A small servo motor stands bare on the wrist of a welding robot and needs a cover against spatter and knocks. Take the motor's axis at its mounting face as datum. The motor is 40 mm square and stands 100 mm out from the face. On one side its sockets, 24 mm wide, stick out to 29 mm from the axis between 81 and 94 mm from the face; their leads run back toward the face and must stay pluggable. On the opposite side a 22 mm torch cable runs parallel to the motor, 39.5 mm from its axis, and must not be touched. The face offers two M4 threads, 32 mm from the axis on the two remaining sides. The cover moves with the wrist and carries no other load. We need 60 a year.

At 60 a year a mould would not pay, and a deep box with a closed end is awkward to fold from sheet. I print it in PA12 powder, which needs no draft or supports, and paint it.

The inside is 42 mm square, 1 mm clear of the motor on each side, and 102.5 mm deep, which leaves 2.5 mm beyond its end. With 2.5 mm walls the outside is 47 mm square. Its flat side lies 23.5 mm from the axis and the cable's surface at 28.5, so 5 mm stays free. The closed end is 3.5 mm thick, with its outer edge rounded by 6 mm.

A slot 26 mm wide runs from the open rim to 95 mm. It clears the sockets by 1 mm and lets the cap slide on or off with the leads plugged in. Two ears, 4 mm thick with 4.5 mm holes, meet the M4 threads on the sides that have neither plugs nor cable.

The model, in OpenSCAD:

```openscad
// Motor cap.

$fn = 96;

clear_4 = 4.5;  // ISO 273, medium

// the motor
frame = 40;
stator = 52;
brake = 28;
encoder = 20;

plug_pitch = 12;

motor_cap_screws = [[0, -32], [0, 32]];
motor_cap_l = stator + brake + encoder + 6;

eps = 0.01;

function corners(w, h) =
    [for (c = [[1, 1], [-1, 1], [-1, -1], [1, -1]]) [c[0] * w / 2, c[1] * h / 2]];

module oblong(w, h, r) {
    hull()
        for (p = corners(w - 2 * r, h - 2 * r))
            translate(p) circle(r);
}

// A round post whose top edge has a fillet
module post(r, h, fillet) {
    rotate_extrude()
        polygon([
            [0, 0],
            [r, 0],
            for (i = [0 : $fn / 4])
                let (a = i * 360 / $fn)
                [r - fillet + fillet * cos(a), h - fillet + fillet * sin(a)],
            [0, h]
        ]);
}

module body(w, r, h, fillet) {
    hull()
        for (p = corners(w - 2 * r, w - 2 * r))
            translate(p) post(r, h, fillet);
}

difference() {
    union() {
        body(frame + 7, 7, motor_cap_l, 6);
        hull()
            for (p = motor_cap_screws)
                translate(p) cylinder(r = 6, h = 4);
    }

    translate([0, 0, -eps])
        linear_extrude(motor_cap_l - 3.5 + eps)
            oblong(frame + 2, frame + 2, 4.5);

    // the motor's plugs stand out here
    translate([frame / 2 - 5, -plug_pitch - 1, -eps])
        cube([10, 2 * plug_pitch + 2, stator + brake + 15 + eps]);

    for (p = motor_cap_screws)
        translate([p[0], p[1], -eps])
            cylinder(d = clear_4, h = 4 + 2 * eps);
}
```
